This part is the water outlet on top of a pool robot. Datum: the axis of the vertical pump duct, at the level of two screw seats in the shell.

- The duct's bore is 68 mm. The screw seats lie 45 mm to each side and 10 mm behind the axis, in wells of the shell, for 3.9 mm screws.
- The shell's crowned top is about 11 mm above the seats on the axis, and falls to about 10 mm under them behind the duct. There the duct's rim, 73 mm across outside, stands free, up to 9 mm above the seats.
- The propeller, 65 mm across, turns below; its screw ends 31 mm under the datum. It must come out upward once this part is off.
- About 9 m³/h of swirling water passes. The jet must press the robot on its tracks and also push it ahead.
- The water lifts the part with about 14 N, somewhat behind the axis.
- A 12 mm test finger must not pass.
- Chlorinated water, full sun; 20,000 a year.

The jet's direction sets the shape. A round foot 79 mm across changes into an oval mouth of 54 x 48 mm, leaning 34 degrees to the rear. If the jet follows that lean, most of the thrust presses down, and about half of it (sin 34 = 0.56) pushes ahead.

Three upright vanes, 1.6 to 2.7 mm thick, reach 6 mm below the seats into the duct and take out swirl. They belong to this part, so removing it clears the propeller's way. Three bars cross them in the mouth, 11 mm apart and about 2 mm thick, which leaves about 9 mm and stops the finger.

The ears are on the two sides, near the line of the water's lift, so the lift hardly tips the part. They are 3 mm thick and widen upward by 3 degrees, because the mould's halves shut on their flanks.

It is injection moulded in ASA for the sun, with 2.5 mm walls. Where they slope from the foot to the mouth they are thinner at the lower end, as both faces start from the same level: 1.6 mm in front and 2.1 mm at the sides. Its foot follows the shell's crown with a 0.3 mm gap.

The model, in CadQuery:

```python
"""Cowl. z up, the robot's rear toward +y; the brief's datum lies at (0, 84, 270)."""

import math
import cadquery as cq

WALL = 2.5
DRAFT, SHUT_OFF = 0.6, 3  # the second where the mould's halves shut on each other
ROOT = 1.2
RIB_ROOT = 0.5
SEAM = 0.3  # gap between covers
CLEAR = 4.4
DECK_Z = 107
SHOULDER_X = 128
SKIN = (
    [(-163.5, 117), (-162.5, 140), (-159, 170), (-151, 202), (-138, 226), (-119, 246), (-94, 262), (-60, 274), (-25, 281), (10, 284), (50, 284), (88, 280), (115, 269), (129, 252), (134, 230)],
    [(-152, 117), (-151, 140), (-148, 170), (-141, 199), (-129, 221), (-111, 239), (-88, 252), (-58, 262), (-24, 268), (10, 270), (45, 271), (75, 269), (98, 262), (110, 249), (114, 230)])
PUMP_Y, COWL_D, COWL_SHOULDER_Z, COWL_MOUTH, MOUTH_SIZE, COWL_TILT = 84, 79, 283.5, (102, 302.5), (54, 48), 34
DUCT_D = 68
VANE_Z = 264
VANE_PITCH = 13
GRILLE_PITCH = 11
COWL_SCREW = (45, 94)
COWL_EAR_Z = 270
COWL_EAR = 11
COWL_EAR_T = 3
SIDES = (-1, 1)


def lean(height, angle=DRAFT):
    return height * math.tan(math.radians(angle))


def grown(points, by):
    """The open outline moved to its right by that much."""
    normals = [cq.Vector(b[1] - a[1], a[0] - b[0]).normalized() for a, b in zip(points, points[1:])]
    out = []
    for (y, z), before, after in zip(points, normals[:1] + normals, normals + normals[-1:]):
        shift = (before + after) * (by / (1 + before.dot(after)))
        out.append((y + shift.x, z + shift.y))
    return out


def section(points, x, closing_z):
    """A closed outline: a spline through the points, and a return at closing_z."""
    spots = [cq.Vector(x, y, z) for y, z in points]
    ends = [cq.Vector(x, p.y + way * lean(abs(closing_z - p.z), 1), closing_z) for p, way in ((spots[-1], 1), (spots[0], -1))]
    corners = [spots[-1], *ends, spots[0]]
    steps = [0.0]
    for a, b in zip(SKIN[1], SKIN[1][1:]):
        steps.append(steps[-1] + math.dist(a, b))
    return cq.Wire.assembleEdges(
        [cq.Edge.makeSpline(spots, parameters=steps), *(cq.Edge.makeLine(a, b) for a, b in zip(corners, corners[1:]))]
    )


def skin(depth=0.0):
    """The upper body between its shoulders, that far under its outside."""
    closing_z = DECK_Z - 10 - depth
    middle = section(grown(SKIN[0], depth), 0, closing_z)
    shoulder = section(grown(SKIN[1], depth * 0.9), SHOULDER_X - depth * 0.6, closing_z)
    return cq.Workplane(obj=cq.Solid.makeLoft([shoulder.mirror("YZ"), middle, shoulder]))


def cowl_ears(top):
    """One on each side of the cowl, where the water's lift can't tip it; they widen upward, as the mould shuts on their sides."""
    (x, y), half = COWL_SCREW, COWL_EAR / 2
    x0, x1 = DUCT_D / 2 - 4, x + half
    ear = cq.Sketch().rect(x1 - x0, COWL_EAR).vertices(">X").fillet(half - 1)
    return (
        cq.Workplane("XY", origin=((x0 + x1) / 2, y, COWL_EAR_Z))
        .placeSketch(ear)
        .extrude(top - COWL_EAR_Z, taper=-SHUT_OFF)
        .mirror("YZ", union=True)
    )


TILT = math.radians(COWL_TILT)
MOUTH = cq.Plane(origin=(0, *COWL_MOUTH), xDir=(1, 0, 0), normal=(0, math.sin(TILT), math.cos(TILT)))


def cowl_body(depth=0.0):
    r = COWL_D / 2 - depth
    up = cq.Vector(0, 0, 1)
    a, b = (size / 2 - depth * 1.1 for size in MOUTH_SIZE)
    rings = [
        cq.Wire.makeCircle(r + 0.9, cq.Vector(0, PUMP_Y, 240 - depth), up),
        cq.Wire.makeCircle(r, cq.Vector(0, PUMP_Y, COWL_SHOULDER_Z), up),
        cq.Wire.makeEllipse(a, b, MOUTH.toWorldCoords((0, 0, depth / 50)), MOUTH.zDir, MOUTH.xDir),
    ]
    return cq.Workplane(obj=cq.Solid.makeLoft(rings, True))


def make_cowl():
    """Its three vanes reach down into the duct; with the cowl off, the propeller comes out upward."""
    bars = (
        cq.Workplane("XY", origin=(0, COWL_MOUTH[0], 320))
        .rarray(1, GRILLE_PITCH, 1, 3)
        .rect(70, 2.2)
        .extrude(-40, taper=DRAFT)
        .intersect(cq.Workplane(MOUTH).rect(90, 90).extrude(-7))
        .intersect(cowl_body(WALL - 0.5))
    )

    duct_r, duct_h = (DUCT_D - 1) / 2, COWL_SHOULDER_Z + 2 - VANE_Z
    room = (
        cq.Workplane("XY", origin=(0, PUMP_Y, COWL_SHOULDER_Z + 1.5))
        .circle((COWL_D + 5) / 2)
        .extrude(320 - COWL_SHOULDER_Z - 1.5)
        .union(cq.Solid.makeCone(duct_r - lean(duct_h), duct_r, duct_h, cq.Vector(0, PUMP_Y, VANE_Z), cq.Vector(0, 0, 1)))
    )
    vanes = (
        cq.Workplane("XY", origin=(0, PUMP_Y, 320))
        .rarray(VANE_PITCH, 1, 3, 1)
        .rect(2.8, 90)
        .extrude(VANE_Z - 320, taper=DRAFT)
        .intersect(room)
        .intersect(cowl_body(WALL - 0.5))
    )

    cowl = cowl_body().faces(">Z").edges().fillet(1.5)

    # ears, rounded into the wall along their tops
    ear_top = COWL_EAR_Z + COWL_EAR_T
    cowl = (
        cowl.union(cowl_ears(ear_top))
        .edges(cq.selectors.BoxSelector((-40, 85, ear_top - 0.1), (40, 103, ear_top + 0.1)))
        .fillet(ROOT)
    )

    cowl = cowl.cut(cowl_body(WALL)).cut(skin(-SEAM).cut(cowl_ears(COWL_SHOULDER_Z)))

    # grille and vanes
    cowl = (
        cowl.union(vanes)
        .edges(cq.selectors.BoxSelector((-20, 58, 290), (20, 77, 310)))  # the vanes' long roots on the front wall
        .fillet(RIB_ROOT)
    )
    cowl = (
        cowl.union(bars)
        .edges("%LINE")
        .filter(lambda e: abs(e.Center().x) < 20 and e.BoundingBox().ylen < 1 and e.BoundingBox().zlen > 6)  # where bars cross vanes
        .fillet(RIB_ROOT)
    )

    screws = (
        cq.Workplane("XY", origin=(0, 0, COWL_EAR_Z - 1))
        .pushPoints([(side * COWL_SCREW[0], COWL_SCREW[1]) for side in SIDES])
        .circle(CLEAR / 2)
        .extrude(COWL_EAR_T + 2)
    )
    return cowl.cut(screws)


result = make_cowl()
```
